- Keeps chips out of the recess over a table bolt in a steel base plate.
- Datum: the plate's ground top, depths measured down.
- Seat: 20 mm in diameter and 6.8 mm deep, ending on a step where the hole narrows to 19 mm.
- Bolt head: 16 mm in diameter, its top 4 mm deep, so it stands up inside the seat. The M10 bolt has a 12 mm hole, so the head can sit up to 1 mm off centre.
- Nothing may rise above the top, because a fixture sits there.
- Pressed in by thumb and lifted out with a knife's tip, many times over.
- Flood coolant, fine chips.
- 6,000 a year.

Repeated fitting by thumb needs a springy grip, so the cover is a cup whose skirt is cut into eight fingers. Each is 5 mm long and 1 mm thick at its root, but 0.6 mm over the lowest 3 mm, beside the bolt head. The gaps are 1.2 mm at the rim. A small rib on each finger stands out to a 20.2 mm circle, which bends it in by 0.1 mm in the 20 mm seat. The estimated hold is 13 N, to be tested.

The rest of the skirt is 19.7 mm at the rim and tapers by 1 degree, so only the ribs touch. They have a chamfered lead-in.

At 6.5 mm high, the cover rests on the step with its face 0.3 mm below the top. The gate mark in the middle is 0.1 mm high and stays below too. The hollow clears the bolt head by 2.2 mm above and, if the head is central, 1.1 mm around.

A head 1 mm off centre reaches 9 mm from the seat's axis. Fingers 1 mm thick all the way down would foul it by almost 0.3 mm, and the cover would stop on it, proud of the top. That is why they are thinned beside the head: their inside is then 9.25 mm from the axis at the rim, less 0.15 mm that the rim bends in, which clears the head by 0.1 mm. The price is about a third of the hold, which would be 20 N with the full thickness.

PA6-GF30 is moulded in one shot, with blades on the core forming the gaps.

The part in CadQuery (millimetres):

```python
"""Bolt cover."""

from math import radians, tan
import cadquery as cq

COVER_D = 20
PIP_D, PIP_H = 1, 0.1
LID_TOP, LID_LEAD, LID_PLAY = 1.5, 0.3, 0.3
RIBS, RIB_W, RIB_GRIP = 8, 0.5, 0.2  # and their interference in the seat
COVER_H, FINGER_T, FINGER_GAP, COVER_RIB = 6.5, 1, 1.2, 1  # spring fingers hold about 13 N: in by thumb, out with a knife's tip
RIM_T, RIM_H = 0.6, 3  # the fingers are thinner beside the bolt head, which may sit 1 mm off centre
DRAFT = 1


def lid(seat_d, height, wall, rib_h):
    """A ribbed cup that is pressed rim first into its seat; the rim is on z = 0."""
    r, lean = (seat_d - LID_PLAY) / 2, tan(radians(DRAFT))
    depth = height - LID_TOP
    root = RIM_H + wall - RIM_T  # the wall has its full thickness from here up
    bars = (
        cq.Workplane("XY")
        .polarArray(seat_d / 2, 180 / RIBS, 360, RIBS)
        .rect(wall, RIB_W)
        .extrude(rib_h)
    )
    ribs = (
        cq.Workplane("XY")
        .circle((seat_d + RIB_GRIP) / 2)
        .extrude(rib_h)
        .faces("<Z")
        .edges()
        .chamfer(LID_LEAD)
        .intersect(bars)
    )
    cup = (
        cq.Workplane("XZ")
        .polyline([
            (r - RIM_T, 0),
            (r, 0),
            (r - height * lean, height),
            (0, height),
            (0, depth),
            (r - wall - depth * lean, depth),
            (r - wall - root * lean, root),
            (r - RIM_T - RIM_H * lean, RIM_H),
        ])
        .close()
        .revolve(360, (0, 0, 0), (0, 1, 0))
        .faces(">Z")
        .edges()
        .chamfer(LID_LEAD)
    )
    return cup.union(ribs)


gaps = (
    cq.Workplane("XY")
    .polarArray(COVER_D / 2, 0, 360, RIBS)
    .rect(4 * FINGER_T, FINGER_GAP)
    .extrude(COVER_H - LID_TOP, taper=DRAFT)
)
pip = cq.Workplane("XY", origin=(0, 0, COVER_H)).circle(PIP_D / 2).extrude(PIP_H)  # gate mark

result = lid(COVER_D, COVER_H, FINGER_T, COVER_RIB).cut(gaps).union(pip)
```
